Two small servo motors sit side by side in a robot's forearm, 102 mm apart, and each drives a toothed belt that runs along the arm. Each needs a mount that also lets the fitter set belt tension.

The motor: 60 mm square flange, 7 mm thick, 50 mm pilot, four M5 screws on a 70 circle. It hangs inward through a window 66 mm long and 80 mm high, with its shaft and pulley pointing out.

The forearm: a flat face round the window, with M5 threads at ±41 mm along the arm and ±14 mm across it, measured from the motor's axis. The mount lies on the outside of this face.

Allow about 1.5 mm of shift either way along the arm. Belt pull stays under 200 N. The two neighbours must not touch at any setting. Only the mount's outer side can be reached once the motor is in. Volume is 160 a year.

The motor goes inside and the screws to the forearm outside, so a flat plate between them is enough. It is laser cut from 5 mm S235, tumbled and zinc plated.

The motor's flange bears on the back of the plate. Its M5 screws thread straight into the plate, because nuts on the front would stand towards the belt. A 50.3 mm hole takes the pilot.

Four slots, 8 x 5.5 mm, lie along the arm. An M5 screw can travel 3 mm in them, which is the 1.5 mm either way.

The width is 98 mm. With motors 102 mm apart that leaves 4 mm between plates, and still 1 mm when both are pushed toward each other. The plate overlaps the face by 16 mm at each end of the window, where the slots are. Across the arm 64 mm is enough for the motor's pattern.

The model, in CadQuery:

```python
"""Motor plate. Its slots tension the belt."""

import cadquery as cq

CLEAR = {3: 3.4, 4: 4.5, 5: 5.5, 6: 6.6, 8: 9, 10: 11, 12: 13.5, 16: 17.5}
TINY = {"pilot": 50, "circle": 70, "screw": 5}
MOTOR_PLATE = (98, 64, 5)
MOTOR_PLATE_BOLTS = [(-41, -14), (-41, 14), (41, -14), (41, 14)]

width, height, t = MOTOR_PLATE
plate = (
    cq.Workplane("XY", origin=(0, 0, -t))
    .box(width, height, t, centered=(True, True, False))
    .edges("|Z")
    .fillet(4)
)

result = (
    plate.faces(">Z")
    .workplane(origin=(0, 0, 0))
    .hole(TINY["pilot"] + 0.3)
    .faces(">Z")
    .workplane(origin=(0, 0, 0))
    .polarArray(TINY["circle"] / 2, 45, 360, 4)
    .hole(TINY["screw"])
    .faces(">Z")
    .workplane(origin=(0, 0, 0))
    .pushPoints(MOTOR_PLATE_BOLTS)
    .slot2D(8, CLEAR[5])
    .cutThruAll()
)
```
